A small humanoid carries its battery and controller in an open box on its back, closed by a flat lid. The datum is the point on the chest's rear face midway between two M2.5 bolts, 19 mm to each side.

Interfaces, as (across, up):
- Two chest screws at (±45, 27.5), with heads 5.5 mm across and 2.4 mm high.
- A 76 x 7 mm duct for leads at (0, 9.5).
- Controller board, 120 x 68 mm, centred at (0, −29.5), with holes at (±55.5, 0) and (±55.5, −41.5). Both lower corners are cut away, 8.6 mm wide and 16 mm high, to pass the switch and the charge socket.
- Battery, 116 x 34 x 22 mm and 185 g, above the board, with a 3 mm foam pad on each face. Its wires run down to a plug on the board, 15.5 mm wide, with its pins at (−41, −41.5), on the robot's right.
- Lid screws, M2.5, at (±65, −38.5) and (±65, 46.5).
- In the underside: a rocker switch for a 13.6 x 8.8 mm cut-out and a charge socket with an 8 mm thread.

Leg leads arrive from below and arm leads from the sides. The arms limit the width to 150 mm. A fall onto the back must not crush the battery. 20 a year.

The battery decides the layout. It lies in a bay whose 1.6 mm wall rises to the rim, so a blow on the lid goes mostly into the wall and not the cells. From bed to lid is 26.4 mm: the 22 mm battery leaves 2.2 mm for each 3 mm pad, enough squeeze to hold it.

Two chest screws lie beneath the battery. Their heads sink below a 1.6 mm raised bed, so they cannot touch the pack.

The box is 140 x 119 x 30 mm with 2 mm walls, printed in PETG on the wall that meets the chest. Everything else rises from that wall. The board stands on 4 mm bosses; these and the lid posts take heat-set inserts, because both are reopened for service.

Leads from below and from the sides are laid into notches in the open rim, 40 mm wide below and 10 mm at each side, so their plugs need not be threaded through a hole. Slotted posts inside take ties for the arm leads.

CAD program (FreeCAD, mm):

```python
"""Backpack, placed as on the robot: x to its left, y to its rear, z up from the ground. The brief's datum lies at (0, 40, 623.5)."""

import FreeCAD as App
import Part
from FreeCAD import Vector

M25_CLEAR = 3.0
M3_CLEAR = 3.2
BOSS_D = 7.0
INSERT_D, INSERT_L = 3.5, 4.0  # the standard hole for a heat-set insert M2.5, whose knurl is 0.4 larger and melts into it
PLAY, PUSH_PLAY = 0.3, 0.2  # a side, round what is slid or pushed into a print
WALL = 2.0  # of all shells
SHOULDER_Z = 630.0
PLATE_R = 3.0
TIE_LOOP = (10.0, 7.5, 1.5)
TIE_T = 1.0
TIE_W = 2.5
TIE_BAR = 3.5
CHEST_REAR = 40.0
LIP_PLAY = 0.2
PACK_BOLTS = [(s * 19.0, 623.5) for s in (1, -1)]  # hold backpack and chest back to the frame
CHEST_SCREWS = [(s * 45.0, 651.0) for s in (1, -1)]  # hold the chest shell too; they lie behind the battery
DUCT_W, DUCT_H, DUCT_Z = 76.0, 7.0, 633.0  # the leads' way from chest to backpack
PACK_W, PACK_BOTTOM, PACK_TOP, PACK_D, PACK_EDGE = 140.0, 556.0, 675.0, 32.0, 0.8
PACK_FLOOR, PACK_RIM = CHEST_REAR + WALL, CHEST_REAR + PACK_D - WALL
PACK_Z, PACK_H = (PACK_BOTTOM + PACK_TOP) / 2, PACK_TOP - PACK_BOTTOM
LID_SCREW_Z = (585.0, PACK_TOP - 5)
LID_SCREWS = [(s * (PACK_W / 2 - 5), z) for s in (1, -1) for z in LID_SCREW_Z]
BOARD_W = 120.0
BOARD_H = 68.0
BOARD_Z = 594.0
BOARD_LIFT = 4.0
BOARD_Y = PACK_FLOOR + BOARD_LIFT
BOARD_HOLES = [(s * (BOARD_W / 2 - 4.5), v) for s in (1, -1) for v in (BOARD_H / 2 - 4.5, -12.0)]
BATTERY, BAY_Z, BAY_RIB, BED_T, HEAD_SINK = (116.0, 34.0, 22.0), 655.5, 1.6, 1.6, 1.0
BED_Y = PACK_FLOOR + BED_T
INLET = (41.0, -12.0)
COUPLER = (15.5, 8.2, 30.0)
PANEL_X, PANEL_Y = 58.0, 57.0  # main switch and charge socket, in the underside: a finger presses upward, which tips the standing robot only from 19 N
ROCKER_BODY = (13.4, 8.4, 11.0)
JACK_THREAD = 8.0
LEG_PORT, ARM_PORT, PORT_Y = 40.0, 10.0, 59.0
PACK_TIE_X, PACK_TIE_Y, ANCHOR_W = 64.7, 63.0, 7.4
X = Vector(1, 0, 0)
Y = Vector(0, 1, 0)


def block(size, centre):
    """A box round its centre."""
    return Part.makeBox(*size, Vector(*centre) - Vector(*size) / 2)


def rounded_block(size, centre, axis, r):
    """A box whose edges along the axis are round."""
    box = block(size, centre)
    return box.makeFillet(r, [e for e in box.Edges if abs(e.tangentAt(e.FirstParameter).dot(axis)) > 0.99])


def rounds(front, rear, points, d):
    """Round holes, or bosses, between two depths y."""
    return [Part.makeCylinder(d / 2, rear - front, Vector(x, front, z), Y) for x, z in points]


def rounded(front, rear, w, h, r, at=(0, 0), rim=0):
    """A plate with round corners between two depths y, or its rim alone."""
    size, centre = (w, rear - front, h), (at[0], (front + rear) / 2, at[1])
    plate = rounded_block(size, centre, Y, r)
    if rim:
        plate = plate.cut(rounded_block((w - 2 * rim, rear - front, h - 2 * rim), centre, Y, r - rim))
    return plate


def tie_tunnel(centre, play):
    """The tunnel for the band of a cable tie."""
    (w, h, r), t = TIE_LOOP, TIE_T + play
    width = TIE_W + 2 * play
    outer = rounded_block((width, h + 2 * t, w + 2 * t), centre, X, r + t)
    return outer.cut(rounded_block((width, h, w), centre, X, r))


TIE_RISE = TIE_LOOP[1] / 2 - TIE_BAR  # from the bar's face to the middle of the loop
PACK_TIES = [(s * PACK_TIE_X, PACK_TIE_Y + TIE_RISE, SHOULDER_Z) for s in (1, -1)]


def on_board(u, v):
    """Where a point of the board lies in x and z; its parts face the lid."""
    return -u, BOARD_Z + v


def make_backpack():
    mid = (0, PACK_Z)
    board_holes = [on_board(*p) for p in BOARD_HOLES]
    bay = BATTERY[0] + 2 * (PLAY + BAY_RIB), BATTERY[1] + 2 * (PLAY + BAY_RIB), BAY_RIB + PLAY, (0, BAY_Z)

    pack = rounded(CHEST_REAR, PACK_RIM, PACK_W, PACK_H, PACK_EDGE, mid)
    pack = pack.cut(rounded(PACK_FLOOR, PACK_FLOOR + PACK_D, PACK_W - 2 * WALL, PACK_H - 2 * WALL, PACK_EDGE, mid))
    pack = pack.fuse(rounds(PACK_FLOOR, PACK_RIM, LID_SCREWS, BOSS_D + 1))
    pack = pack.cut(rounds(PACK_RIM - INSERT_L - WALL, PACK_RIM, LID_SCREWS, INSERT_D))
    pack = pack.fuse(rounds(PACK_FLOOR, BOARD_Y, board_holes, BOSS_D))
    pack = pack.cut(rounds(CHEST_REAR + 0.6, BOARD_Y, board_holes, INSERT_D)).removeSplitter()

    # The battery's bay: a flat bed above the screw heads, and a wall as high as the rim, which takes a blow on the lid
    pack = pack.fuse(rounded(PACK_FLOOR, BED_Y, *bay))
    pack = pack.fuse(rounded(PACK_FLOOR, PACK_RIM, *bay, BAY_RIB)).removeSplitter()
    pack = pack.cut(rounds(PACK_FLOOR - HEAD_SINK, BED_Y, CHEST_SCREWS, BOSS_D - 1))
    # notch for its wires and a finger
    pack = pack.cut(block((COUPLER[0], PACK_D, 2 * (PLAY + BAY_RIB)),
                          (on_board(*INLET)[0], BED_Y + PACK_D / 2, BAY_Z - BATTERY[1] / 2)))

    rocker = block((ROCKER_BODY[1] + 2 * PUSH_PLAY, ROCKER_BODY[0] + LIP_PLAY, WALL),
                   (-PANEL_X, PANEL_Y, PACK_BOTTOM + WALL / 2))
    jack = Part.makeCylinder(JACK_THREAD / 2 + PUSH_PLAY, WALL, Vector(PANEL_X, PANEL_Y, PACK_BOTTOM))
    pack = pack.cut([rocker, jack])

    # posts to which the arms' leads are tied
    pack = pack.fuse([block((ANCHOR_W, PACK_TIE_Y - PACK_FLOOR, TIE_LOOP[0]),
                            (s * PACK_TIE_X, (PACK_FLOOR + PACK_TIE_Y) / 2, SHOULDER_Z)) for s in (1, -1)]).removeSplitter()
    for centre in PACK_TIES:
        pack = pack.cut(tie_tunnel(centre, PLAY))

    pack = pack.cut(rounds(CHEST_REAR, PACK_FLOOR, CHEST_SCREWS, M3_CLEAR))
    pack = pack.cut(rounds(CHEST_REAR, PACK_FLOOR, PACK_BOLTS, M25_CLEAR))
    pack = pack.cut(rounded(CHEST_REAR, PACK_FLOOR, DUCT_W, DUCT_H, PLATE_R, (0, DUCT_Z)))

    # the leads of legs and arms are laid into notches in the rim
    pack = pack.cut(block((LEG_PORT, 2 * (PACK_RIM - PORT_Y), 3 * WALL), (0, PACK_RIM, PACK_BOTTOM)))
    pack = pack.cut([block((3 * WALL, 2 * (PACK_RIM - PACK_TIE_Y), ARM_PORT),
                           (s * PACK_W / 2, PACK_RIM, SHOULDER_Z)) for s in (1, -1)])
    return pack.removeSplitter()


result = make_backpack()
Part.show(result)
```
